A worm drives one wheel of a rail dolly. Its case stands on a bogie plate. Origin: wheel shaft at the plate's face; x toward the dolly's end, y up, z off the plate.

- Gear on the shaft: 32 mm across; its screw head reaches z 33.
- Worm upright at x 25, z 20, up to 22.6 mm across. Bearing 6804 (20 × 32 × 7), top at y 53, must slide. Bearing 608 (8 × 22 × 7), y −27 to −20, is pressed in; its inner ring is backed from below while the worm is pressed home.
- Motor flange on top at y 56: spigot 32 × 2.5 mm, M4 at ±14 both ways from the worm.
- Plate: M4 threads at (0, ±26) and (−24, ±14); 4 mm dowels, 6 proud, at (−13, ±24).
- The worm's set screw faces +x at y 40.
- Thrust 320 N up or down the worm. Grease inside.
- 20 a year.

Worm and gear must keep their 25 mm distance, so both worm bearing seats are bored in one set-up, in a block milled from 6061. It measures 80 × 88 × 41 mm, which leaves 4 and 5 mm beside the 32 mm seat.

That seat also takes the motor flange's spigot, so motor and worm share a centre. The lower bearing's outer ring, about 19 mm inside and 21.4 mm at its chamfer, rests on a 3 mm ledge: 320 N on 76 mm² is 4.2 N/mm², little for 6061. Below it a 16 mm bore lets an anvil reach the inner ring, and takes a sealing cap afterwards.

One dowel sits in a reamed hole. The other sits in a slot that points at the first, so it only stops rotation and a small error in spacing doesn't matter. A 38 mm cavity, 34 deep, clears the gear and its screw. A side hole reaches the set screw, serves for greasing and is then plugged. A pocket beside the worm saves weight.

CAD program (CadQuery, mm):

```python
"""Left gear case."""

import cadquery as cq

PITCH = {2.5: 0.45, 3: 0.5, 4: 0.7, 5: 0.8, 6: 1, 8: 1.25}
CLEARANCE = {3: 3.4, 4: 4.5, 5: 5.5, 6: 6.6, 8: 9}
COUNTERBORE = {3: 6.5, 4: 8, 5: 10, 6: 11}
LEAD = 0.5
LIGHT_PRESS = 0.01
WORM_X = 25
WORM_Y = 20
CASE_X, CASE_Z, CASE_T = (-32, 48), (-32, 56), 41
CASE_BOLTS, CASE_DOWELS = [(0, 26), (0, -26), (-24, 14), (-24, -14)], [(-13, 24), (-13, -24)]
DOWEL_D, DOWEL_DEPTH, DOWEL_SLOT = 4, 7, 6  # one dowel locates the case in a reamed hole, the other clocks it in a slot
WORM_FOOT_Z = -27
SET_SCREW_Z = 40
END_CAP_D = 16
FLANGE_BOLT = 14
WORM_SEAT, FLANGE_SPIGOT = 32.01, 2.5  # H7; the worm's upper bearing slides in it, and it centres the flange's spigot
WORM_SHIM, WORM_FLOAT = 0.5, 0.05  # leaves of 0.1 to 1 in all take up the scatter of bearings and lengths, and leave this end float
WORM_HEAD_Z = CASE_Z[1] - FLANGE_SPIGOT - WORM_FLOAT - WORM_SHIM - 7


def turned(plane, origin, corners):
    """A piece turned about the plane's y through corners (diameter, y)."""
    points = [(d / 2, y) for d, y in corners]
    return cq.Workplane(plane, origin=origin).polyline(points).close().revolve(360, (0, 0), (0, 1))


top, upper, lower = CASE_Z[1], WORM_SEAT, 22 - LIGHT_PRESS
floor = WORM_HEAD_Z - 0.3  # the upper bearing stands clear of it

case = (
    cq.Workplane("XY", origin=(CASE_X[0], CASE_Z[0], 0))
    .box(CASE_X[1] - CASE_X[0], top - CASE_Z[0], CASE_T, centered=False)
    .edges("|Z and <X and <Y").fillet(10)
    .edges("|Z and >X and <Y").fillet(6)
    .edges("|Z and >X and >Y").fillet(2)
    .edges("|Z and <X and >Y").fillet(6)
)
case = case.cut(cq.Workplane("XY").circle(38 / 2).extrude(34))

# lightening pocket
pocket = (
    cq.Workplane("XY", origin=(-27, 32, 0))
    .box(32, 19, 28, centered=False)
    .edges("|Z").fillet(6.5)
)
case = case.cut(pocket)

# worm bore, from the end cap's seat up to the flange
worm_bore = turned("XY", (WORM_X, 0, WORM_Y), [
    (0, CASE_Z[0]),
    (END_CAP_D + 2 * LEAD, CASE_Z[0]),
    (END_CAP_D, CASE_Z[0] + LEAD),
    (END_CAP_D, WORM_FOOT_Z),
    (lower, WORM_FOOT_Z),
    (lower, WORM_FOOT_Z + 7),
    (24, WORM_FOOT_Z + 7),
    (24, floor),
    (upper, floor),
    (upper, top - LEAD),
    (upper + 1, top),
    (0, top),
])
case = case.cut(worm_bore)

# plugged; for grease and the worm's set screw
case = case.cut(
    cq.Workplane("YZ", origin=(WORM_X, SET_SCREW_Z, WORM_Y)).circle(6 / 2).extrude(CASE_X[1] - WORM_X)
)

# case bolts
case = (
    case.copyWorkplane(cq.Workplane("XY", origin=(0, 0, CASE_T)))
    .pushPoints(CASE_BOLTS)
    .cboreHole(CLEARANCE[4], COUNTERBORE[4], 5)
)

# a blind dowel hole with its lead-in, drilled deeper than the reamer goes
locating, clocking = CASE_DOWELS
case = case.cut(turned("XZ", (*locating, 0), [
    (0, 0),
    (DOWEL_D + 2 * LEAD, 0),
    (DOWEL_D, LEAD),
    (DOWEL_D, DOWEL_DEPTH),
    (DOWEL_D - 0.2, DOWEL_DEPTH),
    (DOWEL_D - 0.2, DOWEL_DEPTH + 1.5),
    (0, DOWEL_DEPTH + 1.5),
]))
case = case.cut(
    cq.Workplane("XY", origin=(*clocking, 0)).slot2D(DOWEL_SLOT, DOWEL_D + 0.02, 90).extrude(DOWEL_DEPTH)
)

# blind threads for the flange, drilled two pitches deeper
core = round(4 - PITCH[4] + 0.01, 1)
for d, depth in [(4, 9), (core, 9 + 2 * PITCH[4])]:
    case = case.cut(
        cq.Workplane("XZ", origin=(WORM_X, top, WORM_Y))
        .rarray(2 * FLANGE_BOLT, 2 * FLANGE_BOLT, 2, 2)
        .circle(d / 2)
        .extrude(depth)
    )

result = case
```
